- The deck joins the two side rails of a robot arm's tail and carries the owner's controller.
- Datum: x to the rear from the arm's turning axis, y from the centreline.
- Rails: 3 mm thick, inner faces at y = ±29. Each has slots 12.25 × 3.25 mm centred at x = 68 and 116, and a 3.4 mm hole at x = 92 for an M3 × 12 screw from outside.
- Controller: 68.6 × 53.4 mm, jack end to the rear, its corner at (134, 26.7). From that corner its holes lie 14, 15.3, 66.1 and 66.1 mm forward and 2.5, 50.7, 7.6 and 35.5 mm across.
- A cable tray hangs below on M3 posts at x = 50 and 130, y = ±22.
- Servo plugs, 7.8 × 2.6 mm in section, must come up from the tray ahead of the board.
- Load: board, tray and leads, well under 1 kg. Indoors; 150 a year.

The deck has to tie two rails together squarely and give a board a flat seat. One 3 mm acrylic plate, cut by laser, does both.

It is 100 mm long and 58 mm wide, to fill the space between the rails. Two 12 mm tabs on each side pass through the rail slots and end flush outside. They carry the weight and set the rails square, so one screw a side is enough.

That screw enters the plate's edge. A T-shaped cut-out holds an ordinary M3 nut 4 mm in, since a thread in acrylic would crack. The cut-out is 10 mm deep, and the screw's end stops 1 mm short of its bottom.

The plug slot is 30 × 7 mm at x = 57. It ends 5 mm ahead of the board, so plugs can be threaded with the controller in place. The board needs spacers, because two of the tray's screw heads lie under it.

CAD program (CadQuery, mm):

```python
"""Upper deck."""

from math import cos, radians, sin
import cadquery as cq

SHEET = 3
M3_PIVOT = 3.2
M3_HOLE = 3.4
PLAY = 0.25                                  # of the screw and the nut in their cut-out
NUT = {2: (4, 1.6), 3: (5.5, 2.4), 4: (7, 3.2)}                    # ISO 4032: across flats, height
CHEEK_Y = 32
DECK_X, DECK_CORNER, DECK_SCREW, DECK_TABS, DECK_TAB = (42, 142), 6, 92, (68, 116), 12
DECK_SLOT, DECK_NUT = 10, 4                  # depth of a screw's slot, and of its nut from the edge
TAIL_POSTS_X, TAIL_POSTS_Y = (50, 130), 22
UNO_HOLES = [(14, 2.5), (15.3, 50.7), (66.1, 7.6), (66.1, 35.5)]   # Arduino Uno pattern, from the corner at its supply jack
UNO_CORNER, UNO_TURN = (134, 26.7), 180      # its USB socket and jack face the open end of the tail
LEAD_SLOT_X, LEAD_SLOT = 57, (30, 7)         # the plugs pass up through it to the controller
RAIL_Y = CHEEK_Y - SHEET


def polar(r, angle, start=(0, 0)):
    return start[0] + r * cos(radians(angle)), start[1] + r * sin(radians(angle))


def on_link(start, angle, x, y):
    return polar(y, angle + 90, polar(x, angle, start))


TAIL_POSTS = [(x, side * TAIL_POSTS_Y) for x in TAIL_POSTS_X for side in (-1, 1)]


def nut_traps(plate, size, xs, edge, depth, nut_depth):
    """T-slots in both long edges for a screw and its ISO 4032 nut."""
    flats, height = NUT[size]
    return (
        plate
        .pushPoints([(x, side * (edge - depth / 2)) for x in xs for side in (-1, 1)])
        .rect(size + PLAY, depth)
        .cutBlind(-SHEET)
        .pushPoints([(x, side * (edge - nut_depth - (height + PLAY) / 2)) for x in xs for side in (-1, 1)])
        .rect(flats + PLAY, height + PLAY)
        .cutBlind(-SHEET)
    )


tabs = (
    cq.Workplane("XY")
    .pushPoints([(x, 0) for x in DECK_TABS])
    .rect(DECK_TAB, 2 * CHEEK_Y)
    .extrude(SHEET)
)

deck = (
    cq.Workplane("XY", origin=(sum(DECK_X) / 2, 0, 0))
    .box(DECK_X[1] - DECK_X[0], 2 * RAIL_Y, SHEET, centered=(True, True, False))
    .edges("|Z")
    .fillet(DECK_CORNER)
    .union(tabs)
    .faces(">Z")
    .workplane(origin=(0, 0, 0))
)
deck = nut_traps(deck, 3, [DECK_SCREW], RAIL_Y, DECK_SLOT, DECK_NUT)
deck = (
    deck
    .pushPoints(TAIL_POSTS)
    .hole(M3_HOLE)
    .pushPoints([on_link(UNO_CORNER, UNO_TURN, *p) for p in UNO_HOLES])
    .hole(M3_PIVOT)
    .pushPoints([(LEAD_SLOT_X, 0)])
    .slot2D(*LEAD_SLOT, angle=90)
    .cutBlind(-SHEET)
)

result = deck
```
